- Link between shoulder and elbow of a six-axis arm that carries 5 kg. It houses both joints' drives.
- Datum: shoulder axis, and the plane of its open mouth. The elbow axis is parallel, 400 away; its mouth faces the same way, 4.5 further out.
- Shoulder drive: 85 in diameter, seated 29 below its mouth by 12 M4 screws on 75. Its motor end, 66 in diameter, reaches 105 deep, plus a plug.
- Elbow drive: 70 in diameter, seated 36 below its mouth by 12 M3 screws on 62. Its motor end, 55 in diameter, reaches 107 deep, plus a plug.
- A pin of 3, fixed in each drive on its screw circle, reaches 3 into the link below the seat and sets the drive's angle. Seen from the mouths, it lies 30 degrees anticlockwise from the line to the other axis.
- The turning neighbours at the mouths are 95 and 84 in diameter.
- Eight wires run between the drives. Both plugs must be reachable by hand, under a cover.
- Peak torque: 150 N m at the shoulder, 90 at the elbow. IP54.
- 60 a year.

Two deep barrels on a hollow link, with wires inside, suggest one casting. At 60 a year that means sand, with cores, in A356 heat treated to T6.

The link is an oval tube, 102 wide at the shoulder and 92 at the elbow, with walls of 4. It turns into each barrel through a rounded mitre. Only behind the barrels is it open, for the plugs; between 75 and 325 from the shoulder axis it stays a closed tube, which resists twist. The whole tube has a section modulus of about 20,000 mm³. If only half counts at a window, 150 N m gives 15 MPa, so castable walls set the thickness.

The barrels are cast solid at the mouth and milled: bores of 85 and 70, down to shelves 10 and 8 thick that take the drives' screws. Outside they match the neighbours' 95 and 84. A groove at each mouth holds a seam seal. Nine M3 pads and a milled ledge carry the cover.

The model, in FreeCAD:

```python
"""Upper arm. The shoulder axis is y, and its open mouth, the brief's datum, lies at y = 85; the elbow axis is at x = 400."""

import math

import FreeCAD as App
import Part
from FreeCAD import Vector

UPPER_L = 400
UPPER_OFFSET = 150  # from axis 1 to the widest line of the link
SEAM_2, SEAM_3 = 65, 60  # from axis 1, along the parallel axes
GAP = 0.5  # at each turning seam
WALL, COVER_T, LIP_IN, BACK_IN, LIP_H, RIM_H, WINDOW_L = 4, 3, 8.5, 9, 10, 5, 75  # a long link is a closed tube between its two windows
COVER_PLAY = 2
SCREW_PAD = 8
PAD_PLAY = 0.1
UPPER_MITRES = [(51, 33, 40, 25, 42), (46, 33, 38, 25, 40)]
UPPER_NECKS = [(UPPER_OFFSET - SEAM_2, 47.5), (UPPER_OFFSET - SEAM_3 - GAP, 42)]
UPPER_EDGE = 5
LUG_W = 14
LUG_OVER = 7
UPPER_SCREWS = [(x, z) for x in (2, 134, 266, 398) for z in (-38, 38)] + [(-40, 0)]  # along and across the link
LEAD_IN = 0.5
CUP_FLANGE = 3
SEAL_W = 2.5
SEAL_DEEP = 2
SEAT_RELIEF = 0.5
CUP_DOWEL_ANGLE = 60
CUP_DOWEL_HOLE = (3.1, 4)
SIZE_25 = dict(od=85, pcd=75, bolt=4, bolts=12, shelf=10, cup_d=66)
SIZE_20 = dict(od=70, pcd=62, bolt=3, bolts=12, shelf=8, cup_d=55)
SOCKET_ANGLE = 30

X, Y, Z = Vector(1, 0, 0), Vector(0, 1, 0), Vector(0, 0, 1)
FAR = 80  # outside any link
ROUND = math.sqrt(0.5)  # the weight that makes a conic a quarter circle


def joint(s, sink, mouth, socket_way):
    """A cartridge sunk in its housing's mouth.
    socket_way: where its board's socket looks, so that the plug lies in the window under the cover."""
    x_dir = App.Rotation(Y, -SOCKET_ANGLE).multVec(socket_way)
    seat = App.Placement(mouth - Y * sink, App.Rotation(x_dir, Y.cross(x_dir), Y, "ZXY"))
    return s, sink, seat


J2 = joint(SIZE_25, 29, Vector(0, UPPER_NECKS[0][0], 0), X)
J3 = joint(SIZE_20, 36, Vector(UPPER_L, UPPER_NECKS[1][0], 0), X * -1)


def polar(r, angle, z=0):
    return Vector(r * math.cos(math.radians(angle)), r * math.sin(math.radians(angle)), z)


def circle_of(pcd, count, z=0):
    """A bolt circle, with a gap between two bolts on +x."""
    return [polar(pcd / 2, (k + 0.5) * 360 / count, z) for k in range(count)]


def block(low, high):
    size = Vector(*high) - Vector(*low)
    return Part.makeBox(size.x, size.y, size.z, Vector(*low))


def rod(d, start, way, length):
    return Part.makeCylinder(d / 2, length, start, way)


def skin(runs):
    """A smooth solid through closed sections of four conic quarters. A section is (four points, four corners, fullness);
    a run lists (section, weight): two for a straight, three for a bend."""
    def quarter(ring, k):
        points, corners, full = ring
        return [points[k], corners[k], points[(k + 1) % 4]], [1, full, 1]

    faces = []
    for run in runs:
        for k in range(4):
            surface = Part.BezierSurface()
            surface.increase(len(run) - 1, 2)
            for i, (ring, w) in enumerate(run, 1):
                for j, (p, v) in enumerate(zip(*quarter(ring, k)), 1):
                    surface.setPole(i, j, p, w * v)
            faces.append(surface.toShape())
    for ring in (runs[0][0][0], runs[-1][-1][0]):
        edges = []
        for k in range(4):
            points, weights = quarter(ring, k)
            curve = Part.BezierCurve()
            curve.setPoles(points)
            curve.setWeight(2, weights[1])
            edges.append(curve.toShape())
        faces.append(Part.Face(Part.Wire(edges)))
    shell = Part.makeShell(faces)
    shell.sewShape()
    return Part.makeSolid(shell)


def oval(inner, side, outer):
    """A link's section through its inner line, its widest line (on +z) and its outer line."""
    rise = Z * side.z
    return [inner, side, outer, side - rise * 2], [inner + rise, outer + rise, outer - rise, inner - rise], ROUND


def tube(inset=0, past=0):
    """The link's body: a tube along x that turns into its barrels, along +y, through rounded mitres. inset gives the rooms inside it."""
    stations, radii = [], []
    for x, way, (wide, deep, crown, blend, round_), (y, r) in zip((0, UPPER_L), (1, -1), UPPER_MITRES, UPPER_NECKS):
        mouth = [Vector(x + way * (r - inset), y + past, 0), Vector(x, y + past, r - inset), Vector(x - way * (r - inset), y + past, 0)]
        mitre = [Vector(x + way * (wide - inset), deep - inset, 0), Vector(x, 0, wide - inset), Vector(x - way * (wide - inset), inset - crown, 0)]
        stations += [mouth, mitre][::way]
        radii.append((blend + inset, (blend + round_) / 2, round_ - inset))
    runs, last = [], stations[0]
    for before, mitre, after, radius in zip(stations, stations[1:], stations[2:], radii):
        start, stop = [[m + (p - m).normalize() * r for m, p, r in zip(mitre, other, radius)] for other in (before, after)]
        runs.append([(oval(*last), 1), (oval(*start), 1)])
        runs.append([(oval(*start), 1), (oval(*mitre), ROUND), (oval(*stop), 1)])
        last = stop
    runs.append([(oval(*last), 1), (oval(*stations[-1]), 1)])
    return skin(runs)


def on_crown(body, x, z):
    """The point on the link's cover side at x along and z across it, and the outward normal there."""
    line = Part.makeLine(Vector(x, -FAR, z), Vector(x, 0, z))
    point = min((v.Point for v in body.common(line).Vertexes), key=lambda p: p.y)
    vertex = Part.Vertex(point)
    face = min(body.Faces, key=lambda f: f.distToShape(vertex)[0])
    normal = face.normalAt(*face.Surface.parameter(point))
    return point, normal if normal.y < 0 else normal * -1


def cover_zone(inset=0):
    """All that lies on the cover's side of its ledge, and further from it than inset."""
    return block((-FAR, -FAR, -FAR), (UPPER_L + FAR, -UPPER_EDGE - inset, FAR))


def plug(j):
    """Metal that fills a barrel from the back of a cartridge's shelf to its mouth."""
    s, _, seat = j
    return rod(s["od"] + 44, seat.multVec(Vector(0, 0, -s["shelf"])), Y, 80)


def seat_bore(j):
    """Bore for a cartridge: the shelf that it is screwed to, the H7 seat of its flange, the relief round its reducer, and the recess of the seam seal."""
    s, sink, seat = j
    od, cup, shelf = s["od"], s["cup_d"] + 1, s["shelf"]
    seal_z, relief = sink - SEAL_DEEP, od + SEAT_RELIEF
    points = [(0, -shelf - 1), (cup, -shelf - 1), (cup, 0), (od, 0), (od, CUP_FLANGE), (relief, CUP_FLANGE), (relief, seal_z - LEAD_IN), (relief + 2 * LEAD_IN, seal_z),
              (od + 2 * SEAL_W, seal_z), (od + 2 * SEAL_W, sink + 1), (0, sink + 1)]
    profile = Part.makePolygon([Vector(d / 2, 0, z) for d, z in points + points[:1]])
    bore = Part.Face(profile).revolve(Vector(0, 0, 0), Z, 360)
    return bore.transformed(seat.toMatrix())


def seat_holes(j):
    s, _, seat = j
    at, inward = seat.multVec, Y * -1
    holes = [rod(s["bolt"], at(p), inward, s["shelf"] + 1) for p in circle_of(s["pcd"], s["bolts"])]
    return holes + [rod(CUP_DOWEL_HOLE[0], at(polar(s["pcd"] / 2, CUP_DOWEL_ANGLE)), inward, CUP_DOWEL_HOLE[1])]


def link_room(seats):
    """The hollow of a link: a thin wall, which steps in under the cover, and solid barrel ends."""
    room = tube(WALL, 1).cut(cover_zone(-RIM_H))
    room = room.fuse(tube(BACK_IN, 2))
    return room.cut([plug(j) for j in seats])


def link_window(screws):
    """The openings under a cover, one behind each barrel, less a lug for each screw."""
    window = cover_zone(LIP_H).cut(block((WINDOW_L, -FAR, -FAR), (UPPER_L - WINDOW_L, 0, FAR)))
    lugs = []
    for point, normal in screws:
        middle = point - normal * ((COVER_T + LIP_IN) / 2)
        across = Vector(normal.x, 0, normal.z).normalize()
        side = across.cross(Y)
        lug = Part.makeBox(LUG_OVER - middle.y, LUG_W, 2 * LUG_W)
        corner = middle - (Y + across) * LUG_OVER - side * (LUG_W / 2)
        lug.Placement = App.Placement(corner, App.Rotation(Y, side, across, "ZXY"))
        lugs.append(lug)
    return window.cut(lugs)


def link_lip(screws):
    """What a cover sits on: a lip with a pad for each cover screw, which reaches to the cover's inside."""
    under_cover = tube(COVER_T + PAD_PLAY, 3)
    pads = [rod(SCREW_PAD, point, normal * -1, LIP_IN - 1).common(under_cover) for point, normal in screws]
    lip = tube(COVER_T + COVER_PLAY, 3)
    for pad in pads:
        lip = lip.fuse(pad)
    return lip


def link_casting(body, seats, screws):
    """A hollow link with its cover's seat."""
    rebate = cover_zone().cut(link_lip(screws))
    casting = body
    for tool in (rebate, link_window(screws), link_room(seats)):
        casting = casting.cut(tool)
    return casting


def machined(casting, seats, screws):
    """A casting with its cartridge seats and the M3 threads of its cover."""
    piece = casting
    for j in seats:
        piece = piece.cut(seat_bore(j))
        piece = piece.cut(seat_holes(j))
    return piece.cut([rod(3, point, normal * -1, LIP_IN + 2) for point, normal in screws])


seats = [J2, J3]
body = tube()
screws = [on_crown(body, x, z) for x, z in UPPER_SCREWS]

result = machined(link_casting(body, seats, screws), seats, screws).removeSplitter()
Part.show(result)
```
